Right half of a toy's gearbox, 200,000 a year. Datum: turret axis at floor level on the joint plane. Pairs are (back, up); depth runs right; mm.

- Holds four 2 mm steel gear pins, ends 15.8 deep: (0, 39), (-4.3, 50.7), (16.2, 50.4), (28, 57.9). Gears reach 11.6, 11.9, 11.6, 8.6 deep. The first pin's wheel is 20.6 across, 9.6 to 11.6 deep.
- 6 mm crank hub, from 9.8 deep outward: (41.5, 54), 85 N.
- Motor 20.1 × 15.1 × 25, upright at -4.3, face 67.4 up.
- Acetal turret: 6 mm neck turns 21.3 to 24 up, 9 mm flange 27.7 to 29, top bears at 31.2. A crown wheel on its 2 mm shaft stands at 33.
- Left half's screws, 2.2 mm: (-19, 41), (15.5, 31), (10.5, 73.5), (51, 69).
- Trunk posts: 22.5 right, 35 up; and (58.3, 42).

All gear centres belong in one moulding, so this half alone sets the pins. They are pressed into 1.92 mm bores in 5 mm bosses, down to a floor at 15.8 mm. PA6 is tough enough for the press fits and runs well against the acetal turret.

The walls are 1.4 mm. The crank hub turns in a 6.15 mm bore, 3.6 mm long past its lead-in: 85/(6 × 3.6) = 3.9 MPa.

An arched shelf, 31.2 to 33 mm up, rests on the turret's neck below and carries the crown wheel above. It ends 8.6 mm deep, 1 mm short of the first pin's wheel, which hangs down past it. A window in the outer wall lets the mould form the shelf's back.

Spigots of 4.4 × 1 mm round the four screw pilots locate the left half. A side lug and half of a rear lug rest on the trunk's posts.

CAD program (CadQuery, mm):

```python
"""Case right. The origin lies 39 mm behind the turret's axis, at floor level on the joint plane; x runs back, y right and z up.
The half is built toward -y, and mirrored at the end."""

import math
import cadquery as cq

THIN = 1.4
DRAFT = 0.6
SHUT_DRAFT = 3
PILOT = 1.7
PASS = 2.5
BOSS = 4.8
SPIGOT_D, SPIGOT_H, LEAD = 4.4, 1, 0.4  # spigots that locate the halves of gearbox and turret; lead-ins
SEAM_Z = 54
TURRET_X = -39
PIVOT_X = (-30, 35)
MODULE = 0.5
SHIFT = 0.4
SNUG = 2.12
TIGHT = 1.92
PINION_TEETH = 10
WHEEL_TEETH = 40
LEG_TEETH = 16
CROWN_DISC = 1.2
GEAR_Y, FIRST_Y = (11.6, 8.6, 5.2), 11.9  # outer faces of the three rows of spur wheels, and of the first gear
PIN_Y, PIN_BOSS = 15.8, 5  # the gear pins are pressed down to this floor in the right half's bosses
CRANK_HUB = 6
CRANK_Y = (9.8, 14.2, 19)
MOTOR, MOTOR_BOSS, MOTOR_SHAFT, MOTOR_REACH, MOTOR_TAB = (20.1, 15.1, 25), 6.15, 9.5, 7.2, 7  # size 130 can; its shaft ends this far from the crown wheel's axis
CASE = ((-52, 26), (-29, 26), (-24, 37.8), (15.3, 39.5), (15.3, 63), (5, 71), (-55.5, 71), (-55.5, 42))  # x and z
CASE_Y, CASE_EARS, EAR_WEBS, EAR_T = 14, ((-58, 41), (-23.5, 31), (-28.5, 73.5), (12, 69)), (10, 160, -90, -130), 2.6
SIDE_LUG, REAR_LUG, LUG_W, LUG_T = (22.5, 35), (19.3, 42), 8, 3  # y and z beside the turret; x and z behind the case
DRUM_Z = (3, 21)
SWIVEL_D = 6
JOURNAL_L = 3
JOURNAL_PLAY = 0.15
SWIVEL_Z = (27.7, 29)
SHELF_Z, SHELF_SPAN, SHELF_Y = (31.2, 33), 10, 8.6  # the upright shaft's bearing in the gearbox, on which the crown wheel stands


def toward(point, length, angle):
    return point[0] + length * math.cos(math.radians(angle)), point[1] + length * math.sin(math.radians(angle))


def bearing(a, b):
    return math.degrees(math.atan2(b[1] - a[1], b[0] - a[0]))


SECOND, CRANK = (TURRET_X, 39), (sum(PIVOT_X) / 2, SEAM_Z)
FIRST = toward(SECOND, MODULE * (PINION_TEETH + WHEEL_TEETH) / 2, 110)
THIRD = toward(SECOND, MODULE * (WHEEL_TEETH - SHIFT), 35)
LEG_STAGE = MODULE * (LEG_TEETH + WHEEL_TEETH) / 2
FOURTH = toward(THIRD, LEG_STAGE, bearing(THIRD, CRANK) + math.degrees(math.acos(math.dist(THIRD, CRANK) / 2 / LEG_STAGE)))
MOTOR_Z = FIRST[1] + MOTOR_REACH + MOTOR_SHAFT
X, Y, Z = cq.Vector(1, 0, 0), cq.Vector(0, 1, 0), cq.Vector(0, 0, 1)


def rod(at, way, d, length):
    return cq.Workplane(obj=cq.Solid.makeCylinder(d / 2, length, cq.Vector(*at), way))


def post(at, way, d, length, draft=DRAFT):
    """A drafted boss or cored hole that is d across at its start, and grows along way."""
    end = d / 2 + length * math.tan(math.radians(draft))
    return cq.Workplane(obj=cq.Solid.makeCone(d / 2, end, length, cq.Vector(*at), way))


def pilot(at, way, depth):
    """A cored pilot hole for a tapping screw, with its lead-in."""
    return post(at, way, PILOT, depth, -DRAFT).union(post(at, way, PILOT + 0.5, 0.4, -45))


def led_in(at, way, d, depth):
    """A plain hole with a lead-in at its mouth."""
    return rod(at, way, d, depth).union(post(at, way, d + 2 * LEAD, LEAD, -45))


def spigot(at):
    """A spigot round a screw; it stands on a joint face, and enters the other half's nest."""
    return rod(at, Y, SPIGOT_D, SPIGOT_H).faces(">Y").edges().chamfer(0.3)


def block(at, way, length, width, height, draft=DRAFT):
    """A drafted rib or pocket on a rectangle, which narrows along way."""
    return cq.Workplane(cq.Plane(at, X, way)).rect(length, width).extrude(height, taper=draft)


def crown_height(pinion):
    """From the back of a crown wheel to the axis of its pinion."""
    return CROWN_DISC + MODULE * (pinion / 2 + 1.2 + SHIFT)


def gear_faces():
    """The four gears that run on fixed pins: centre, and y of the outer face."""
    return [(FIRST, FIRST_Y), (SECOND, GEAR_Y[0]), (THIRD, GEAR_Y[0]), (FOURTH, GEAR_Y[1])]


def case_notches():
    """Openings on the gearbox's joint face: for the motor's end cap, for the turret's neck, which runs in the lower part of its bore only, and for the rear screw."""
    neck = rod((TURRET_X, 0, DRUM_Z[1]), Z, SWIVEL_D + JOURNAL_PLAY, JOURNAL_L + 1).union(
        rod((TURRET_X, 0, SWIVEL_Z[0]), -Z, SWIVEL_D + 0.7, SWIVEL_Z[0] - DRUM_Z[1] - JOURNAL_L)
    )
    return [
        block((FIRST[0], 0, MOTOR_Z + MOTOR[2] + 1), -Y, 2 * MOTOR_TAB + 3.5, 3, 5.4, SHUT_DRAFT),
        neck,
        rod((REAR_LUG[0], 0, REAR_LUG[1] - 0.5), Z, PASS, LUG_T + 1),
    ]


def shelf_window():
    """In the right half the shelf ends short of the second gear; this window in the wall lets the mould form its back."""
    low, top = CASE[0][1] + THIN - 0.3, SHELF_Z[1] + 1.9
    return block((TURRET_X, -CASE_Y, (low + top) / 2), Y, SHELF_SPAN + 2 * THIN + 1.1, top - low, CASE_Y - SHELF_Y, SHUT_DRAFT)


tower_z, foot, inner = MOTOR_Z + MOTOR[2] / 2, CASE[0][1], CASE_Y - THIN
floor, crown_back = foot + THIN, SECOND[1] - crown_height(PINION_TEETH)

outline = cq.Wire.makePolygon([cq.Vector(x, z, 0) for x, z in CASE], close=True)
outline = outline.fillet2D(4, outline.Vertices())
neck_r = (SWIVEL_D + 3.6) / 2

half = (
    cq.Workplane("XZ")
    .placeSketch(cq.Sketch().face(outline))
    .extrude(CASE_Y, taper=DRAFT)
    .union(block((FIRST[0], 0, tower_z), -Y, MOTOR[0] + 2 * THIN + 0.3, MOTOR[2] + 2 * THIN + 0.3, MOTOR[1] / 2 + THIN))
    .union(
        cq.Workplane("XY", origin=(TURRET_X, 0, DRUM_Z[1] + 0.3))
        .moveTo(-neck_r, 0)
        .threePointArc((0, -neck_r), (neck_r, 0))
        .close()
        .extrude(foot - DRUM_Z[1] + 0.3)
    )
)
for (x, z), angle in zip(CASE_EARS, EAR_WEBS):
    web = (
        cq.Workplane("XZ")
        .center(*toward((x, z), 2, angle))
        .slot2D(4 + BOSS + 0.2, BOSS + 0.2, angle)
        .extrude(8, taper=DRAFT)
    )
    half = half.union(post((x, 0, z), -Y, 7.4, EAR_T, -DRAFT)).union(web)
half = half.union(
    block((TURRET_X, -CASE_Y + 1, SIDE_LUG[1] + LUG_T / 2 + 0.06), -Y, LUG_W, LUG_T + 0.12, SIDE_LUG[0] + 3.7 - CASE_Y)
).union(block((REAR_LUG[0] - 0.7, 0, REAR_LUG[1] + LUG_T / 2), -Y, LUG_W, LUG_T, LUG_W / 2))

cavity = (
    cq.Workplane("XZ")
    .placeSketch(cq.Sketch().face(outline.offset2D(-THIN)[0]))
    .extrude(inner, taper=DRAFT)
    .cut(block((FIRST[0] - 1, -CASE_Y, MOTOR_Z - 0.75), Y, MOTOR[0] + 4, 1.4, CASE_Y))  # the rib on which the motor stands
    .union(block((FIRST[0], 0, tower_z), -Y, MOTOR[0] + 0.2, MOTOR[2] + 0.2, MOTOR[1] / 2 + 0.05))
    # the shelf is an arch over the turret's flange
    .cut(block((TURRET_X, -CASE_Y, (foot + SHELF_Z[1] + 0.1) / 2), Y, SHELF_SPAN + 2 * THIN + 0.2, SHELF_Z[1] + 0.1 - foot, CASE_Y))
    .union(block((TURRET_X, 0, (floor + SHELF_Z[0] + 0.05) / 2), -Y, SHELF_SPAN, SHELF_Z[0] + 0.05 - floor, inner))
)
half = (
    half.cut(cavity)
    .union(post((CRANK[0], -CRANK_Y[0] - 0.2, CRANK[1]), -Y, CRANK_HUB + 2 * THIN, CASE_Y - CRANK_Y[0] - 1))
    .cut(shelf_window())
    .union(block((TURRET_X, -SHELF_Y, crown_back - 1.1), Y, 4, 2, 2.2))  # backs the crown wheel under its mesh
)

for (x, z), outer in gear_faces():
    half = (
        half.union(post((x, -outer - 0.05, z), -Y, PIN_BOSS, inner - outer + 0.5))
        .union(post((x, -CASE_Y + 1, z), -Y, PIN_BOSS, PIN_Y - CASE_Y + 2, -DRAFT))
        .cut(led_in((x, -outer - 0.05, z), -Y, TIGHT, PIN_Y - outer - 0.05))
    )
for x, z in CASE_EARS:
    half = half.union(spigot((x, 0, z))).cut(pilot((x, SPIGOT_H, z), -Y, 7.5))

half = half.cut(rod((FIRST[0], 0, MOTOR_Z - 2), Z, MOTOR_BOSS + 0.05, 2)).cut(
    rod((TURRET_X, 0, SHELF_Z[0]), Z, SNUG, SHELF_Z[1] - SHELF_Z[0] + 0.1)
)
for notch in case_notches():
    half = half.cut(notch)
half = half.cut(led_in((CRANK[0], -CRANK_Y[0] - 0.2, CRANK[1]), -Y, CRANK_HUB + JOURNAL_PLAY, CASE_Y)).cut(
    cq.Workplane("XY", origin=(TURRET_X, -SIDE_LUG[0] - 2, SIDE_LUG[1] - 1)).slot2D(4 + PASS, PASS, 90).extrude(LUG_T + 2)
)

result = half.mirror("XZ")
```
